- Users open a small hatch in a filter wheel's housing to change filters. This part closes it, and no room light may pass, because a photomultiplier sits behind.
- Datum: the housing's front face and the hatch's axis. The hatch is a plain 18 mm hole through a 9 mm wall.
- The filter wheel turns 10 mm behind the datum and must not be touched.
- An M4 thumb screw comes in through the wall from above, square to the hatch's axis and 4.5 mm behind the datum. It must lock the part, however the part is turned.
- It is put in and drawn out by finger and thumb, from the front. The only load is the thumb screw's finger-tight push.
- Room air; wiped with water and 70% ethanol.
- One per reader, 300 readers a year.

The thumb screw has to find its hold at any angle, so the plug has a groove all round instead of a hole. The groove is 4.4 mm wide and centred 4.5 mm behind the face. The 4 mm screw enters with 0.2 mm to spare on each side and then can't let the plug out. Its floor, 16 mm across, takes the screw's push.

On both sides of the groove the plug is 17.9 mm across, a close sliding fit in the 18 mm hole. A flange of 21.9 mm lies on the housing and covers the gap by almost 2 mm all round, so light finds no straight way in. The flange also sets the depth: the plug ends 8.5 mm behind the face, 1.5 mm short of the wheel. A chamfer on that end helps it into the hole.

A stem 6 mm thick and 7.5 mm long gives the fingers their grip.

All of this is round about one axis, so the plug is turned in one piece from 6061-T6. Black anodising keeps its inner end from reflecting light.

CAD program (build123d, mm):

```python
"""Hatch plug."""

from build123d import *

PLUG_D = 18
PLUG_WAIST = 16


def turned(*points):
    """A half section (radius, z), revolved."""
    with BuildPart() as part:
        with BuildSketch(Plane.XZ):
            with BuildLine():
                Polyline(*points, close=True)
            make_face()
        revolve(axis=Axis.Z)
    return part.part


r, waist = PLUG_D / 2 - 0.05, PLUG_WAIST / 2

result = turned((0, -8.5), (r - 0.5, -8.5), (r, -8), (r, -6.7), (waist, -6.7), (waist, -2.3), (r, -2.3), (r, 0), (r + 2, 0), (r + 2, 2), (3, 2), (3, 9), (2.5, 9.5), (0, 9.5))
```
